A thumb-driven pipette needs a sliding stop outside its 6 mm frame tube, joined to the plunger rod inside by a 1.5 × 10 mm spring pin that passes through the tube's slots. Measured up from the lower stop ring's face, the upper stop stands at 15.19 mm for the 50 µL setting, whose stroke is 10.19 mm, and a lock cam's rim stands at 2.3 mm; the pin must clear that rim at the first stop, then enter the cam's slots on both sides during 3 mm of blow-out, while the stop itself runs in the cam's 8.24 mm bore. Its lower face takes up to 17.5 N from the blow-out spring and its upper face the blow of a released plunger, 0.02 mm of stroke is worth 0.1 µL, and 5,000 are needed a year for use at 15 to 40 °C.

The two stops and the stroke fix the length: 15.19 − 10.19 = 5 mm. An error in it changes every delivery by the same amount, so the collar is turned from 303 stainless bar with both stop faces finished, and steel also keeps those faces from being beaten down by released plungers.

The 6.1 mm bore slides on the tube with 0.05 mm a side. The 8 mm outside leaves 0.12 mm a side in the lock cam and lets the 10 mm pin stand out 1 mm at each end to reach the slots.

The pin's hole is 3.3 mm above the lower face. At the first stop the pin's underside is then at 2.55 mm, 0.25 mm clear of the cam's rim, and blow-out then takes it into the slots. The spring's load on the two 0.95 mm walls is 17.5 / (2 × 0.95 × 1.5) = 6 MPa, which is little for steel.

CAD program (build123d, mm):

```python
"""Collar."""

from build123d import *

BREAK = 0.2
UP = (Align.CENTER, Align.CENTER, Align.MIN)
TUBE_D = 6
PIN_D = 1.5
PIN_RISE = 3.3
COLLAR_BORE = TUBE_D + 0.1
COLLAR_D = 8
COLLAR_L = 5


def bush(bore, outside, length, lead=0):
    with BuildPart() as part:
        Cylinder(outside / 2, length, align=UP)
        if lead:
            chamfer(part.edges().sort_by(Axis.Z)[-1], lead)
        Hole(bore / 2, 2 * length)
    return part.part


with BuildPart() as part:
    add(bush(COLLAR_BORE, COLLAR_D, COLLAR_L, BREAK))
    with Locations(Plane.YZ * Pos(0, PIN_RISE)):
        Hole(PIN_D / 2, COLLAR_D)

result = part.part
```
